Two low-voltage foil windings in an oil-filled transformer are joined in series above the coil. Design the conductor that rises from the outer one.

Heights are from the coil's centre, depths forward and sideways positions from its axis. The outer foil is 490 mm high in a 520 mm coil, both centred, and its inner face lies at a depth of 232.5 mm. It is flat for only 59 mm about the middle, over a 5 mm duct.

The partner conductor, 70 mm wide, offers an upright face at a depth of 227.74 mm. Two M10 bolts join it, 35 mm apart, centred 45 mm to the left at 332 mm height. An output conductor, 240 V apart, rises at 246 mm depth; above 323 mm height it lies 10 to 80 mm right.

Full load is 694 A; a short circuit is 39 kA for half a second. Yearly need: 400.

Foil face and joint face are 4.76 mm apart in depth, so a flat strip of that thickness touches both. It is laser-cut copper with no bend, 595 mm long.

The lower part is welded along the foil's whole 490 mm. It is 44 mm wide, which leaves 7.5 mm of the foil's 59 mm flat on each side; a strip wider than the flat would stand off the curve. Its 209 mm² carries 694 / 209 = 3.3 A/mm². In the short circuit it sees 186 A/mm², and I estimate 115 K of heating.

The strip starts to widen 5 mm above the coil, to 70 mm, and moves left to meet its partner. This also leaves 20 mm sideways to the output conductor. The two edges of the flare start 20 mm apart in height, so the slanting part keeps 45 mm of width.

Two 11 mm holes take the bolts. They leave 48 mm of copper, more than in the lower part.

CAD program (OpenSCAD, mm):

```openscad
// Outer series bar, drawn lying flat: x runs to the right from the coil's axis, y up from the coil's centre,
// and z forward from the joint face, which is at 227.74 mm depth.

$fn = 96;

COIL_H = 520;
LV_COIL_H = 490;
TAIL_W = 44;
BAR_W = 70;
BAR_T = 4.76;
BAR_BEND = 5;
BAR_X = 45;
BAR_HOLE = 11;
BAR_HOLE_PITCH = 35;
FLARE_UP = COIL_H / 2 + 5;
SERIES_UP = COIL_H / 2 + 72;
BAR_END = 18;
FLARE_LAG = 20;  // of a flare's inner edge, so that the bar is nowhere narrower than its tail
eps = 0.01;

// Rounds the outer and inner corners of a profile.
module rounded(r) {
    offset(r = -r) offset(delta = r)
        offset(r = r) offset(delta = -r)
            children();
}

// A bar seen flat on: its tail on the coil's middle, and from v = start a flare to that side.
module bar_outline(side, start) {
    tail = TAIL_W / 2;
    inner = BAR_X - BAR_W / 2;
    outer = BAR_X + BAR_W / 2;
    corners = [
        [-tail, -COIL_H],
        [tail, -COIL_H],
        [tail, start],
        [outer, start + outer - tail],
        [outer, COIL_H],
        [inner, COIL_H],
        [inner, start + FLARE_LAG + inner + tail],
        [-tail, start + FLARE_LAG]
    ];
    rounded(BAR_BEND)
        polygon([for (c = corners) [side * c[0], c[1]]]);
}

module bar() {
    difference() {
        linear_extrude(BAR_T)
            intersection() {
                translate([-(BAR_X + BAR_W), -LV_COIL_H / 2])
                    square([2 * (BAR_X + BAR_W), LV_COIL_H / 2 + SERIES_UP + BAR_END]);
                bar_outline(-1, FLARE_UP);
            }
        for (side = [-1, 1])
            translate([-BAR_X + side * BAR_HOLE_PITCH / 2, SERIES_UP, -eps])
                cylinder(d = BAR_HOLE, h = BAR_T + 2 * eps);
    }
}

bar();
```
